- Coupling between a motor's shaft and its encoder's spindle. Any backlash shows up as a position error.
- Both ends are 18 mm across and face each other 7.6 mm apart; the gap varies by a few tenths of a millimetre, and the axes may lie about 0.1 mm apart.
- Each end has a slot right across it: 5 mm wide, 4.4 mm deep, mouth chamfered 0.3 mm. The two slots stand at right angles.
- It must slide along the slots at well under 25 N, the preload of the encoder's bearings.
- Torque: about 0.04 N m, in hard reversals at up to 4,000 rpm.
- Surroundings up to 100 °C, greased, in a 38 mm bore.
- It is pushed in blind when the encoder is fitted. 50,000 a year.

Two tongues at right angles take up the offset, but a tongue that slides freely has play. So each tongue is 5.1 mm wide, 0.1 mm more than its slot, and split into two leaves that spring inward.

I mould it in PPSU, which stays stiff at 100 °C. A leaf is 16 mm long and 1.4 mm thick. A groove round its root, 2.4 mm deep, lets it bend over 3.3 mm up to where the slot's mouth grips. Treated as a cantilever with a modulus of 2.3 GPa, it presses with about 35 N at 22 MPa. The torque brings only a few newtons, so the leaves stay in touch. With greased friction of 0.15 the disc slides at about 10 N. These forces need a test.

The disc is 22 mm across and 6.4 mm thick, which leaves 0.6 mm at each face for the varying gap. Bevelled tongue tips find the slots, and rounded roots spare the leaves.

The part in build123d (millimetres):

```python
"""Oldham disc."""

import math
from build123d import *

LEAD_IN = 0.5
OLDHAM_D, OLDHAM_T, OLDHAM_FLOAT = 22, 6.4, 0.6  # the float, at each face, takes up the varying gap between the two ends
DRIVE_SLOT_CHAMFER = 0.3
TONGUE_W, TONGUE_H, TONGUE_L = 5.1, 4, 16
LEAF_T, LEAF_DRAFT, SLIT_SINK, ROOT_GROOVE, ROOT_RADIUS = 1.4, 0.6, 2.4, 1, 0.4
GRIP_H = OLDHAM_FLOAT + DRIVE_SLOT_CHAMFER  # a slot's mouth bears here, and here a tongue has its width


def tan(degrees):
    return math.tan(math.radians(degrees))


def cone(d, depth, draft):
    """The disc's round body, which starts d wide on z = 0 and narrows toward +z."""
    return Solid.make_cone(d / 2, d / 2 - depth * tan(draft), depth)


OLDHAM_FACES = (Plane((0, 0, 0), x_dir=(1, 0, 0), z_dir=(0, 0, -1)), Plane((0, 0, OLDHAM_T), x_dir=(0, 1, 0), z_dir=(0, 0, 1)))

flare = 2 * (SLIT_SINK + GRIP_H) * tan(LEAF_DRAFT)
with BuildPart() as disc:
    add(cone(OLDHAM_D, OLDHAM_T, 1))
    for face in OLDHAM_FACES:
        floor = face.offset(-SLIT_SINK)
        with BuildSketch(face):  # a groove all round its root lets the tongue bend from deep in the disc
            RectangleRounded(TONGUE_L + 2 * ROOT_GROOVE, TONGUE_W + 2 * ROOT_GROOVE, ROOT_GROOVE)
        extrude(amount=-SLIT_SINK, taper=1, mode=Mode.SUBTRACT)
        with BuildSketch(floor):  # two leaves
            with GridLocations(0, TONGUE_W - LEAF_T, 1, 2):
                RectangleRounded(TONGUE_L, LEAF_T + flare, 0.2)
        extrude(amount=SLIT_SINK + TONGUE_H, taper=LEAF_DRAFT)
        fillet([e for wire in disc.faces().filter_by(floor).sort_by_distance(floor.origin)[0].inner_wires() for e in wire.edges()], ROOT_RADIUS)
        with BuildSketch(Plane(face.origin, x_dir=face.y_dir, z_dir=face.x_dir)):  # lead-in
            with Locations((-TONGUE_W / 2, TONGUE_H), (TONGUE_W / 2, TONGUE_H)):
                RegularPolygon(LEAD_IN, 4)
        extrude(amount=TONGUE_L, both=True, mode=Mode.SUBTRACT)

result = disc.part
```
